Design the stiff inside of a prosthetic middle finger's outer segment, 200 a year. It joins a metal stem to a rubber skin.

Datum is the joint's axis, x toward the tip, z toward the back of the finger. The aluminium stem is 4.4 mm high and 6.8 mm wide, centred on z 0, and ends at x 22. The skin is 1.5 mm thick and is cured on at 80 °C; it must not creep off or twist. With it on, the finger ends at x 51, is 14.6 mm wide and lies between z −6.5 and 7 near the joint, a little slimmer at the tip. The neighbouring segment has a round end of 7 mm radius about the axis, and the joint folds from 5 to 106 degrees toward the pad.

Worst load: 60 N on the pad at x 44, pushing toward the back.

The core must be light, stand 80 °C and hold both a bonded stem and a moulded skin. PA12 printed in powder does this without a tool, and its slightly rough surface helps both bonds.

The outside lies 1.5 mm under the finished shape, so the body is 11.6 mm wide and ends at x 49.5. A pocket 7.2 x 4.8 mm, ending at x 22.1, takes the stem with 0.2 mm of adhesive on each side and 0.1 mm at its end. Its mouth flares, so the stem finds its way in. Powder printing holds such sizes only to about ±0.2 mm. A 7.0 x 4.6 mm pocket that comes out 0.2 mm small is no larger than the stem and leaves no room for adhesive; this one still leaves 0.1 mm a side. One that comes out 0.2 mm large leaves 0.3 mm a side, and one 0.2 mm too deep would let the core slide 0.3 mm too far in, against the neighbouring segment. So a fixture holds the core in line with the stem, and at its right distance from the joint's axis, while the adhesive cures. A pocket 0.2 mm short only sets the core 0.1 mm further out.

To lock the skin there is a groove 1.5 mm wide and 0.6 mm deep round the root, and two 2.5 mm cross holes at x 25.5 and 44, beyond the stem, through which the rubber joins up.

The groove is the weak section. Even if the core carried the bending there without the stem, 60 x 32 = 1,920 N mm at its rear edge gives about 20 MPa, under half of what printed PA12 bears. The rear face slopes back on the pad side for the fold and clears the neighbour's round end by 0.2 mm.

The part in CadQuery (millimetres):

```python
"""Long tip core."""

import math
import cadquery as cq

OUTER = {"long": (51, 14.6), "medium": (45, 14.6), "short": (38, 14.2)}  # middle joint to tip, width
ROOT_R = 9.5
MIDDLE_R = 7
SKIN_WALL = 1.5
SKIN_BACK, SKIN_PAD = 3.5, 10.5  # where the skin begins on the finger's back and on its pad
LEVER_W = 6.8
STEM_TO, STEM_T, GLUE_GAP, END_GAP = 22, 4.4, 0.2, 0.1  # the metal stem in the nylon core, and the adhesive's room on each side and at its end
KEY_HOLE_D, KEY_W, KEY_DEPTH = 2.5, 1.5, 0.6  # cross holes and grooves that lock a skin to its core


def running_total(steps):
    """The distance covered before the first step and after each one."""
    run = [0]
    for step in steps:
        run.append(run[-1] + step)
    return run


def last_before(places, at):
    """The index of the last place that is not past a given one."""
    return sum(place <= at for place in places) - 1


def half_outline(y0, y1, mid, high, power, count):
    """Points at even steps along half a superellipse, from y1 over the crown to y0."""
    turns = [k * math.pi / 400 for k in range(401)]
    fine = [cq.Vector(0, (y0 + y1) / 2 + (y1 - y0) / 2 * math.copysign(abs(math.cos(t)) ** (2 / power), math.cos(t)),
                      mid + (high * math.sin(t) ** (2 / power) if 0 < k < 400 else 0)) for k, t in enumerate(turns)]
    run = running_total((b - a).Length for a, b in zip(fine, fine[1:]))
    points = [fine[0]]
    for k in range(1, count):
        s = run[-1] * k / count
        i = last_before(run, s)
        points.append(fine[i] + (fine[i + 1] - fine[i]) * ((s - run[i]) / (run[i + 1] - run[i])))
    return [*points, fine[-1]]


def half_edge(points, way):
    """A spline through half a section, upright at both ends; way is 1 for the upper half."""
    ends = [cq.Vector(0, 0, way * (points[1] - points[0]).Length), cq.Vector(0, 0, -way * (points[-1] - points[-2]).Length)]
    return cq.Edge.makeSpline(points, ends, parameters=list(range(len(points))), scale=False)


def eased(rows, places, at):
    """The row at a place, on curves that pass through the given rows and never overshoot them."""
    steps = [b - a for a, b in zip(places, places[1:])]
    rates = [[(v - u) / h for u, v in zip(a, b)] for a, b, h in zip(rows, rows[1:], steps)]
    slopes = [rates[0], *([2 * p * q / (p + q) if p * q > 0 else 0 for p, q in zip(a, b)] for a, b in zip(rates, rates[1:])), rates[-1]]
    k = min(max(last_before(places, at), 0), len(steps) - 1)
    t, h = (at - places[k]) / steps[k], steps[k]
    return [(1 + 2 * t) * (1 - t) ** 2 * a + t * (1 - t) ** 2 * h * p + t * t * (3 - 2 * t) * b + t * t * (t - 1) * h * q
            for a, b, p, q in zip(rows[k], rows[k + 1], slopes[k], slopes[k + 1])]


def domed(row, depth):
    """Rows that close an end with a dome, from its pole inward."""
    x, y0, y1, z0, z1, n = row
    y, z = (y0 + y1) / 2, (z0 + z1) / 2
    return [(x + depth * (1 - math.sqrt(1 - f * f)), y + (y0 - y) * f, y + (y1 - y) * f, z + (z0 - z) * f, z + (z1 - z) * f, n)
            for f in (0.06, 0.12, 0.2, 0.3, 0.4, 0.5, 0.6, 0.7, 0.8, 0.87, 0.93, 0.97, 0.99, 1)]


def body(rows, wall=0.0, start=0, end=0, past=1.0, count=24):
    """A smooth solid along X through rows. start, end: depth of a dome there. With wall: the room inside, which runs past an open end."""
    if wall:
        near = [(rows[max(k - 1, 0)], rows[min(k + 1, len(rows) - 1)]) for k in range(len(rows))]
        rows = [(r[0], *(r[i] + wall * math.hypot(1, (b[i] - a[i]) / (b[0] - a[0])) * (1 if i % 2 else -1) for i in range(1, 5)), r[5]) for r, (a, b) in zip(rows, near)]
    for way, depth in ((1, start), (-1, end)):
        first, *rest = rows[::way]
        first = (first[0] + way * (wall if depth else -past * bool(wall)), *first[1:])
        rows = ((domed(first, way * (depth - wall)) if depth else [first]) + rest)[::way]
    run = running_total(math.hypot(b[0] - a[0], max(abs(v - u) for u, v in zip(a[1:5], b[1:5]))) for a, b in zip(rows, rows[1:]))
    sections = []
    for k in range(count):
        x, y0, y1, z0, z1, n = eased(rows, run, run[-1] * k / (count - 1))
        sections.append(cq.Wire.assembleEdges([
            half_edge([p + cq.Vector(x, 0, 0) for p in half_outline(y0, y1, (z0 + z1) / 2, way * (z1 - z0) / 2, n, 12)], way)
            for way in (1, -1)
        ]))
    return cq.Workplane(obj=cq.Solid.makeLoft(sections))


def block(xs, ys, zs):
    """A box between two values on each axis."""
    return (
        cq.Workplane("XY")
        .box(*(abs(b - a) for a, b in (xs, ys, zs)))
        .translate(tuple(sum(pair) / 2 for pair in (xs, ys, zs)))
    )


def pin_hole(d, *places):
    """Holes right through along Y, at places (x, z)."""
    return cq.Workplane("XZ").pushPoints(places).circle(d / 2).extrude(20, both=True)


def tip_body(size, wall=0.0):
    """The outer segment's outside or, with wall, what lies under its skin."""
    length, half = OUTER[size][0], OUTER[size][1] / 2
    rows = [(2, -half, half, -6.5, 7, 3.2), (length / 2, -half, half, -6.5, 6.8, 3.2), (length, 0.2 - half, half - 0.2, -6, 5.5, 3.2)]
    # room for the inner segment
    room = (
        cq.Workplane("XZ")
        .polyline([(-5, -8), (SKIN_PAD + 1.5, -8), (SKIN_BACK - 0.5, 8), (-5, 8)])
        .close()
        .extrude(ROOT_R, both=True)
        .union(cq.Workplane("XZ").circle(MIDDLE_R + 0.2).extrude(ROOT_R, both=True))
    )
    return body(rows, wall, end=5, count=30).cut(room)


def stem_pocket():
    """The room for the metal stem, with a flared mouth."""
    half = STEM_T / 2 + GLUE_GAP
    return (
        cq.Workplane("XZ")
        .polyline([
            (0, -2 * half), (MIDDLE_R + 1.5, -half), (STEM_TO + END_GAP, -half),
            (STEM_TO + END_GAP, half), (MIDDLE_R + 1.5, half), (0, 2 * half),
        ])
        .close()
        .extrude(LEVER_W / 2 + GLUE_GAP, both=True)
    )


size = "long"
across = (-ROOT_R, ROOT_R)

core = (
    tip_body(size, SKIN_WALL)
    .cut(block((SKIN_PAD + KEY_W, SKIN_PAD + 2 * KEY_W), across, across))
    .union(tip_body(size, SKIN_WALL + KEY_DEPTH).intersect(block((0, STEM_TO), across, across)))
    .cut(stem_pocket())
    .cut(pin_hole(KEY_HOLE_D, (STEM_TO + 3.5, 0), (OUTER[size][0] - 7, 0)))
)

result = core
```
